A robot's elbow finds its home position with an inductive switch on top of the first link. The part that carries this switch should also close the part of the link's cable hatch that the cables don't use. Distances run from the elbow axis towards the shoulder, heights from the link's top.

- The hatch runs from 132 to 204 and is 64 wide. Cables need its last 35 mm, at the shoulder end.
- M4 threads in the link's 6 mm wall lie at 122 and 158, 44 to each side of the middle.
- The switch is 10 × 28 × 18 high, with two M3 screws 18 apart that reach 5 mm out of its foot. Its middle belongs at 103, so that its face stands at radius 98.
- A steel target, 12 wide with its flat face at radius 97, sweeps past between heights 4 and 22.
- The link is 120 wide.
- Two a year.

Hatch and switch lie close together on one flat face, so one flat plate does both jobs. It is laser-cut from 6 mm 6061-T6, 77 × 116 mm. The switch's two M3 holes are too small to laser-cut cleanly at that thickness, so they are left out of the cut, drilled 2.5 mm and tapped.

The thickness comes from the switch's screws: they reach 5 mm into the plate and have full thread there. It also puts the switch at heights 6 to 24, in front of the target.

A 6 mm plate stands in the way of a target that comes down to 4 mm. The elbow end is therefore hollowed to radius 98. The target's corners sweep at √(97² + 6²) = 97.2, which leaves 0.8 mm.

The other end stops at 168, so 36 mm of the hatch stays open for the cables. Four 4.5 mm holes take the M4 screws, and their play lets the switch's gap be set.

The model, in FreeCAD:

```python
"""Switch plate. Closes half of the hatch in link 1 and carries the elbow's home switch; its end is hollowed for the dog, the switch's steel target.
Here x counts from the shoulder axis towards the elbow axis, which lies at x = 368; z counts from the link's top."""

import FreeCAD as App
import Part
from FreeCAD import Vector

LINK_1 = 368  # shoulder axis to elbow axis
CLEARANCE = {3: 3.4, 4: 4.5, 5: 5.5, 6: 6.6, 8: 9, 10: 11}
ELBOW_FOOT_D = 160
DOG_OUT = 17
SWITCH_SIZE = (10, 28, 18)
SWITCH_HOLES = 18
SWITCH_GAP = 1
COVER_X, COVER_W, COVER_T = (200, 277), 116, 6
COVER_HOLES = [(x, y) for x in (210, 246) for y in (-44, 44)]


def drill(shape, spots, d, depth):
    return shape.cut([Part.makeCylinder(d / 2, depth, Vector(x, y, 0)) for x, y in spots])


def switch_r(foot_d):
    return foot_d / 2 + DOG_OUT + SWITCH_GAP + SWITCH_SIZE[0] / 2


COVER_SWITCH_HOLES = [(LINK_1 - switch_r(ELBOW_FOOT_D), s * SWITCH_HOLES / 2) for s in (-1, 1)]

plate = Part.makeBox(COVER_X[1] - COVER_X[0], COVER_W, COVER_T, Vector(COVER_X[0], -COVER_W / 2, 0))
plate = plate.makeFillet(4, [e for e in plate.Edges if e.BoundBox.ZLength > COVER_T / 2])
plate = drill(plate, [(LINK_1, 0)], 2 * switch_r(ELBOW_FOOT_D) - SWITCH_SIZE[0], COVER_T)
plate = drill(plate, COVER_HOLES, CLEARANCE[4], COVER_T)
plate = drill(plate, COVER_SWITCH_HOLES, 3, COVER_T)

result = plate
Part.show(result)
```
